- Role: the part that nods in a robot's fork and houses the motor of the last axis.
- Datum: where the nodding axis (y) crosses the tool axis (z, tool at −z).
- Fork: 80 mm gap, its rear wall 82 mm from the axis. Travel is ±115° from tool straight ahead.
- At y = −29: a reducer output, Ø46, eight M3 threads on Ø30; its fixed housing, Ø61, ends at y = −31.5. The screws must go in from the +y side.
- At y = +34: a hollow pin, pilot Ø54.97, four M4 screws on Ø46. Leads enter through its Ø36 bore.
- At z = −54: the last axis's drive, Ø68, six M3 screws on Ø61. Its 40 mm square motor reaches z = +48, with plugs above and beside its end.
- Above z = 60: a cap with seal, 10.5 mm high, four M4 screws at (±32, ±30).
- Torque: 43 N m. Spray outside.
- 150 a year.

Two seats on the nodding axis and one on the tool axis must be true to each other, so the body is milled from one block of 6061-T6. A casting would need all these faces cut anyway. It is tumbled with its seats plugged, then painted.

The body is 76 mm wide, 2 mm clear of each cheek. A 53 mm radius round the axis blends into an 80 mm wide block from z = −72 to +60. Its upper corners swing at 72 mm, inside the 82 mm wall.

A 45 mm square way takes the motor, with side channels for its leads. At the top it widens to a well of 68 × 64 mm, 22 mm deep, for the plugs. An M4 hole in the well's floor takes the mount of a cable tie.

The reducer's output bolts to a 5 mm web. A Ø37 bore from the pin's side lets the eight M3 screws and a key reach it. At 43 N m each carries 43 / 0.015 / 8 ≈ 360 N.

The part in CadQuery (millimetres):

```python
"""Wrist body."""

import math
import cadquery as cq

DOT_D, DOT_DEPTH = 3, 1  # zero marks: a drilled dot on each side of a joint; the nodding joint's are in line with the tool down, square to the fork, 90 degrees from straight ahead
PITCH = {3: 0.5, 4: 0.7}
TAP_DRILL = {3: 2.5, 4: 3.3}
CLEAR = {3: 3.4}
IDLE_BEARING = (55, 72, 9)
IDLE_START = 34
IDLE_PCD = 46
WRIST_R, WRIST_W, WRIST_BLOCK, WRIST_TOP, WRIST_BOTTOM = 53, 76, 80, 60, -72
WRIST_ROOM, WRIST_ROOM_R, WRIST_SEAT, WRIST_SPOT, WRIST_LEADS = 45, 10, 29, (37, 24), (31, 20, 6.5)
WRIST_WELL, WRIST_WELL_R, WRIST_WELL_Z, WRIST_TIE_AT = (68, 64), 22, 38, (28, 3)  # room for the plugs under the cap
ADAPTER_Z = -54
J5_BODY, J5_OUTPUT, J5_OUT_PCD, J5_OUT_SCREWS = 61, 46, 30, 8
J6_OD, J6_PCD, J6_SCREWS = 68, 61, 6
LEAD_IN = 0.5


def ring(pcd, count, start=0):
    return [(pcd / 2 * math.cos(a), pcd / 2 * math.sin(a)) for a in (math.radians(start + 360 * k / count) for k in range(count))]


def corners(x, y):
    return [(sx * x, sy * y) for sx, sy in ((1, 1), (-1, 1), (-1, -1), (1, -1))]


def both(size):
    return -size / 2, size / 2


def pocket(xs, ys, r, floor):
    """A rounded rectangle from a floor up to the top of the wrist."""
    return (
        cq.Workplane("XY", origin=((xs[0] + xs[1]) / 2, (ys[0] + ys[1]) / 2, floor))
        .rect(xs[1] - xs[0], ys[1] - ys[0])
        .extrude(WRIST_TOP - floor)
        .edges("|Z")
        .fillet(r)
    )


def drilled(body, face, points, d, depth):
    """Drills like holes into a face, z out of it."""
    return body.copyWorkplane(cq.Workplane(face)).pushPoints(points).hole(d, depth)


def tapped(body, face, points, size, depth):
    body = drilled(body, face, points, size, depth)
    return drilled(body, face, points, TAP_DRILL[size], depth + 2 * PITCH[size])


def at_outline_notch(edge):
    c = edge.Center()
    return abs(math.hypot(c.x, c.z) - WRIST_R) < 0.01 and abs(abs(c.x) - WRIST_BLOCK / 2) < 0.01


def make_wrist_body():
    block = (
        cq.Workplane("XZ", origin=(0, WRIST_W / 2, (WRIST_TOP + WRIST_BOTTOM) / 2))
        .rect(WRIST_BLOCK, WRIST_TOP - WRIST_BOTTOM)
        .extrude(WRIST_W)
        .edges("|Y")
        .fillet(1)
    )
    body = (
        cq.Workplane("XZ", origin=(0, WRIST_W / 2, 0))
        .circle(WRIST_R)
        .extrude(WRIST_W)
        .union(block)
        .edges("|Y")
        .filter(at_outline_notch)
        .fillet(14)
    )

    # for the J6 motor, its flying leads, the harness and the plugs
    length, width, r = WRIST_LEADS
    body = (
        body.cut(pocket(both(WRIST_ROOM), both(WRIST_ROOM), WRIST_ROOM_R, WRIST_BOTTOM))
        .cut(pocket((-length, 0), both(width), r, WRIST_BOTTOM))
        .cut(pocket(both(width), (0, length), r, 0))
        .cut(pocket(both(WRIST_WELL[0]), both(WRIST_WELL[1]), WRIST_WELL_R, WRIST_WELL_Z))
    )

    j6_bore = (
        cq.Workplane("XZ")
        .polyline([
            (0, WRIST_BOTTOM),
            (J6_OD / 2 + LEAD_IN, WRIST_BOTTOM),
            (J6_OD / 2, WRIST_BOTTOM + LEAD_IN),
            (J6_OD / 2, ADAPTER_Z),
            (0, ADAPTER_Z),
        ])
        .close()
        .revolve(360, (0, 0, 0), (0, 1, 0))
    )
    j5_bore = (
        cq.Workplane("XY")
        .polyline([
            (0, -WRIST_SEAT),
            (J5_OUTPUT / 2, -WRIST_SEAT),
            (J5_OUTPUT / 2, -WRIST_SEAT - 2),
            (J5_BODY / 2 + 1, -WRIST_SEAT - 2),
            (J5_BODY / 2 + 1, -WRIST_W / 2),
            (0, -WRIST_W / 2),
        ])
        .close()
        .revolve(360, (0, 0, 0), (0, 1, 0))
    )
    idle_bore = (
        cq.Workplane("XY")
        .polyline([
            (0, -WRIST_SPOT[1]),
            (WRIST_SPOT[0] / 2, -WRIST_SPOT[1]),
            (WRIST_SPOT[0] / 2, IDLE_START),
            (IDLE_BEARING[0] / 2, IDLE_START),
            (IDLE_BEARING[0] / 2, WRIST_W / 2 - LEAD_IN),
            (IDLE_BEARING[0] / 2 + LEAD_IN, WRIST_W / 2),
            (0, WRIST_W / 2),
        ])
        .close()
        .revolve(360, (0, 0, 0), (0, 1, 0))
    )
    body = body.cut(j6_bore).cut(j5_bore).cut(idle_bore)

    j5_face = cq.Plane.named("ZX", (0, -WRIST_SPOT[1], 0))
    j6_face = cq.Plane((0, 0, ADAPTER_Z), (1, 0, 0), (0, 0, -1))
    idle_face = cq.Plane.named("ZX", (0, IDLE_START, 0))
    top_face = cq.Plane.named("XY", (0, 0, WRIST_TOP))
    well_floor = cq.Plane.named("XY", (0, 0, WRIST_WELL_Z))
    body = drilled(body, j5_face, ring(J5_OUT_PCD, J5_OUT_SCREWS), CLEAR[3], WRIST_SEAT - WRIST_SPOT[1])
    body = tapped(body, j6_face, ring(J6_PCD, J6_SCREWS, 30), 3, 9)
    body = tapped(body, idle_face, ring(IDLE_PCD, 4, 45), 4, 8)
    body = tapped(body, top_face, corners(WRIST_BLOCK / 2 - 8, WRIST_W / 2 - 8), 4, 11)
    body = tapped(body, well_floor, [WRIST_TIE_AT], 4, 8)
    for place in ((-WRIST_R, WRIST_W / 2 - 4, 0), (-WRIST_BLOCK / 2, 0, WRIST_BOTTOM + 4)):
        body = drilled(body, cq.Plane(place, (0, 0, 1), (-1, 0, 0)), [(0, 0)], DOT_D, DOT_DEPTH)
    return body


result = make_wrist_body()
```
